Background: a 1 kW servo motor at a robot's elbow drives the wrist's tilt through a pair of spur gears. This is the gear on the motor. Lengths are in mm from the motor's mounting face.

Requirements:
- Motor shaft Ø16 from 8 to 40, with a Ø24 shoulder at 8, a 5 × 5 key and an M6 thread in its end.
- The driven gear has 38 teeth of module 2 and lies at 51 to 67, with its axis 66 from the motor's.
- On that same axis, from 29 to 45, turns another gear of Ø70. The pinion must pass it when the motor is fitted.
- Motor and pinion go in together through a bore of Ø80.
- Peak torque 8.8 Nm, about 4,450 rpm, in grease, reversing constantly.
- 400 a year.

The centre distance settles the teeth: 2 × 66/2 − 38 = 28, for a tip diameter of 60. That passes the Ø70 gear with 66 − 35 − 30 = 1 mm to spare, and goes through the Ø80 bore.

The driven gear lies beyond the end of the motor shaft, so the pinion is a 60 mm sleeve. A Ø32 hub sits on the shaft, and only the last 18 mm carry teeth. They overlap the driven gear by 1 mm at each side.

The Ø16 bore is 33 mm deep, 1 mm more than the shaft. The end washer therefore pulls on the pinion and not on the shaft. From there a Ø24 recess leaves room for the washer and the M6 screw.

Peak tooth load is 8.8/0.028 = 314 N, which is little. Speed and reversals call for hard flanks, hence 16MnCr5, hobbed, broached for the key, case-hardened, ground in the bore and honed.

The model, in CadQuery:

```python
"""Pitch pinion. Its hub starts at z = 0, on the shaft's shoulder, 8 from the motor's mounting face; z points away from the motor."""

import math
import cadquery as cq


def polar(r, angle):
    return r * math.cos(math.radians(angle)), r * math.sin(math.radians(angle))


def evenly(count, first=0):
    return [first + 360 * k / count for k in range(count)]


SHAFT_SHOULDER = 8
shaft, shaft_end = 16, 40
key_width, key_height, key_depth = 5, 5, 3
WRIST_MODULE = 2
teeth, face, length, hub, recess = 28, 18, 60, 32, 24
lead = 0.5


def flank(module, teeth, radius, backlash):
    """Half the angle that a 20 degree involute tooth takes at that radius."""
    base, involute = module * teeth / 2 * math.cos(math.radians(20)), lambda a: math.tan(a) - a
    return math.degrees((math.pi * module / 2 - backlash) / (module * teeth) + involute(math.radians(20)) - involute(math.acos(min(base / radius, 1))))


BACKLASH = 0.04


def gear(module, teeth, face, z, backlash=BACKLASH):
    """Involute teeth, the first on +x."""
    root, tip = module * (teeth / 2 - 1.25), module * (teeth / 2 + 1)
    radii = [root + (tip - root) * k / 5 for k in range(6)]
    half = [flank(module, teeth, r, backlash * module) for r in radii]
    profile = cq.Workplane("XY", origin=(0, 0, z)).moveTo(*polar(root, -half[0]))
    for a in evenly(teeth):
        rising = [polar(r, a - h) for r, h in zip(radii, half)]
        falling = [polar(r, a + h) for r, h in zip(radii[::-1], half[::-1])]
        profile = (
            profile.spline(rising[1:], includeCurrent=True)
            .threePointArc(polar(tip, a), falling[0])
            .spline(falling[1:], includeCurrent=True)
            .threePointArc(polar(root, a + 180 / teeth), polar(root, a + 360 / teeth - half[0]))
        )
    return profile.close().extrude(face)


pinion_seat = shaft_end - SHAFT_SHOULDER + 1
keyway_top = shaft / 2 - key_depth + key_height + 0.3

pinion_hub = cq.Workplane("XY").circle(hub / 2).extrude(length - face + 2).faces("<Z").chamfer(lead)

# The shaft's bore and the recess above it, with lead-ins at their mouths
bores = (
    cq.Workplane("XZ")
    .polyline([
        (0, 0),
        (shaft / 2 + lead, 0),
        (shaft / 2, lead),
        (shaft / 2, pinion_seat),
        (recess / 2, pinion_seat),
        (recess / 2, length - lead),
        (recess / 2 + lead, length),
        (0, length),
    ])
    .close()
    .revolve(360, (0, 0, 0), (0, 1, 0))
)

hub_keyway = cq.Workplane("XY").box(keyway_top, key_width, pinion_seat, centered=(False, True, False))

result = gear(WRIST_MODULE, teeth, face, length - face).union(pinion_hub).cut(bores).cut(hub_keyway)
```
